This is the live core of a robot's welding torch: it takes up to 350 A at 60% duty, shielding gas and a 3.8 mm wire liner from the cable's plug to the torch neck. From its lower end, a copper neck of 14 mm diameter enters by 34 mm and is clocked by a 4 mm pin at 30; a brazed collar of 20 mm, with an O-ring of 14 by 1.5, is pressed against the end face. The plug screws in at 163 with 14 mm of M12 × 1 thread, and glued insulation surrounds the body with a bore of 20.1 up to 44 and of 16 above. Arc heat comes up the neck; make 500 a year.

Current, gas and threads in one slim piece call for brass C360: it conducts well enough, turns cleanly and takes a fine thread. The body is turned against the tailstock and drilled from both ends.

The head is 20 mm over 44, and the shank 15.9, which leaves 0.1 for glue. The neck's socket is 14.1 wide and 35 deep, so the neck's collar seats before its end does. A recess 17.8 wide and 1.2 deep squeezes the 1.5 mm O-ring and keeps the gas in.

Above the socket an 11 mm bore passes gas round the liner, and the M12 × 1 thread is 16 deep. The thinnest shank section, at the thread, is 85 mm² and carries 4.1 A/mm². The bare ring of the end face is smaller still, with 53 mm² inside its chamfer and 6.6 A/mm², so the collar must be kept pressed hard against it.

A reamed 3.98 mm hole through the 3 mm wall grips the pin that clocks the neck.

The model, in CadQuery:

```python
"""Torch body, upright about the z axis: its lower end, from which the brief measures, is at z = -413, and the plug's end at z = -250."""

import cadquery as cq

PIN_PRESS = 0.02
GLUE = 0.1  # play of a glued seat
SENSOR_COLLAR_Z = (-362, -348)
TORCH_SHANK = 16
TORCH_TOP = -250
TORCH_BOTTOM = -413
TORCH_HEAD = 20
SHELL_WEB = 3
TORCH_BUSH_FLOOR = 4
NECK_D = 14
NECK_TOP = -379
NECK_KEY = (4, 5)
NECK_KEY_Z = -383


def turned(profile):
    """A closed profile of (diameter, z), revolved about the z axis."""
    return cq.Workplane("XZ").polyline([(d / 2, z) for d, z in profile]).close().revolve(360, (0, 0, 0), (0, 1, 0))


def steps(*runs, lead=0.5):
    """One side of a turned profile from (diameter, from z, to z), rising in z, with chamfered ends."""
    points = [point for d, start, end in runs for point in ((d, start), (d, end))]
    (first, low), (last, high) = points[0], points[-1]
    return [(first - 2 * lead, low), (first, low + lead), *points[1:-1], (last, high - lead), (last - 2 * lead, high)]


PLUG_THREAD, PLUG_DEPTH = (12, 1), 16
NECK_O_SEAT = (17.8, 1.2)
SHELL_SHOULDER = SENSOR_COLLAR_Z[0]
TORCH_BORE = PLUG_THREAD[0] - PLUG_THREAD[1]
TORCH_BUSH_TOP = SHELL_SHOULDER - SHELL_WEB
TORCH_HEAD_TOP = TORCH_BUSH_TOP - TORCH_BUSH_FLOOR

outer = steps((TORCH_HEAD, TORCH_BOTTOM, TORCH_HEAD_TOP), (TORCH_SHANK - GLUE, TORCH_HEAD_TOP, TORCH_TOP), lead=0.2)
inner = [
    (NECK_O_SEAT[0], TORCH_BOTTOM),
    (NECK_O_SEAT[0], TORCH_BOTTOM + NECK_O_SEAT[1]),
    (NECK_D + 0.1, TORCH_BOTTOM + NECK_O_SEAT[1]),
    (NECK_D + 0.1, NECK_TOP + 1),
    (TORCH_BORE, NECK_TOP + 1),
    (TORCH_BORE, TORCH_TOP - PLUG_DEPTH),
    (PLUG_THREAD[0], TORCH_TOP - PLUG_DEPTH),
    (PLUG_THREAD[0], TORCH_TOP),
]

# key pin
key_hole = (
    cq.Workplane("YZ", origin=(TORCH_HEAD / 2, 0, NECK_KEY_Z))
    .circle((NECK_KEY[0] - PIN_PRESS) / 2)
    .extrude(-(NECK_KEY[1] - 1))
)

result = turned(outer + inner[::-1]).cut(key_hole)
```
